Two short pins let a motor housing swing in its fork, and hold the housing to the plate inside it. Design the pin. Zero is the housing's side face, with outward positive.

1. The housing's wall is 2 mm thick and has a 6 mm hole that must centre the pin.
2. Behind it, from -2.05 mm inward, the plate has an M5 thread 9 mm deep.
3. A ball bearing of 8 mm bore sits on the pin from 5 to 10 mm. Its inner ring is 10.6 mm across, and nothing may touch the shield outside it.
4. The fork's side begins at 3 mm. It is fitted after the pin has been tightened.
5. The bearing brings up to 65 N across the pin, at 7.5 mm.
6. Yearly need: 360, for dry rooms.

One turned piece can centre, clamp and carry the bearing. It is 303 stainless, with a 10 mm shoulder that stays inside the 10.6 mm inner ring. The shoulder is 5 mm long, so it rests on the housing and sets the bearing's place. The journal is 8.005 mm, a light press.

Inward, a 5.97 mm pilot fits the 6 mm hole. At 1.8 mm long it stops short of the plate, so tightening clamps the wall between shoulder and plate. The M5 end reaches 9.8 mm in, within the thread's depth, and has a relief turned to 3.8 mm behind the pilot.

Two flats, 8 mm apart and 3 mm wide, take a thin spanner before the fork's side goes on.

The relief is the weakest section. Set to 1 N m, the thread pulls with 1,000 N, or 88 MPa on 3.8 mm, well below the 240 MPa yield of annealed 303. The bearing's moment, 65 × 7.5 = 490 N mm, needs only 98 N at the shoulder's 5 mm radius, so the clamped shoulder takes the bending.

The model, in FreeCAD:

```python
"""Trunnion pin. Its shoulder lies on z = 0, against the housing; the M5 end screws into the plate inside it."""

import FreeCAD as App
import Part
from FreeCAD import Vector

SIDES = (-1, 1)
LEAD_IN = 0.3
BEARING_BORE = 8
BEARING_W = 5
SEAT_FIT = 0.005  # k5 on the bearing journals
FORK_W = 68
SHOULDER_D = 10
BLOCK_W = 48
BLOCK_WALL = 2
PIN_PILOT, PIN_THREAD, PIN_RELIEF, PIN_ROOT = 6, 8, 1.6, 3.8
PIN_FLATS, PIN_FLAT_AT, PIN_FLAT_W = 8, 0.5, 3
PIN_SHOULDER = (FORK_W - BLOCK_W) / 2 - BEARING_W
SPIGOT_PLAY = 0.03


def turn_profile(points):
    """The half section (radius, z) of a round piece, to be revolved about z."""
    corners = [Vector(x, 0, z) for x, z in points]
    return Part.Face(Part.makePolygon(corners + corners[:1]))


PIN_PILOT_L = BLOCK_WALL - 0.2
PIN_TIP = PIN_PILOT_L + PIN_THREAD

r, pilot, end = (BEARING_BORE + SEAT_FIT) / 2, (PIN_PILOT - SPIGOT_PLAY) / 2, PIN_SHOULDER + BEARING_W
crest, root = 5 / 2, PIN_ROOT / 2
pin = turn_profile([(0, -PIN_TIP), (root, -PIN_TIP), (crest, crest - root - PIN_TIP), (crest, -PIN_PILOT_L - PIN_RELIEF), (root, -PIN_PILOT_L - PIN_RELIEF), (root, -PIN_PILOT_L),
                    (pilot - LEAD_IN, -PIN_PILOT_L), (pilot, LEAD_IN - PIN_PILOT_L), (pilot, 0), (SHOULDER_D / 2, 0), (SHOULDER_D / 2, PIN_SHOULDER),
                    (r, PIN_SHOULDER), (r, end - LEAD_IN), (r - LEAD_IN, end), (0, end)]).revolve(Vector(0, 0, 0), Vector(0, 0, 1), 360)
for s in SIDES:
    corner = Vector(s * (PIN_FLATS + SHOULDER_D) / 2 - SHOULDER_D / 2, -SHOULDER_D / 2, PIN_FLAT_AT)
    pin = pin.cut(Part.makeBox(SHOULDER_D, SHOULDER_D, PIN_FLAT_W, corner))  # spanner flats

result = pin
Part.show(result)
```
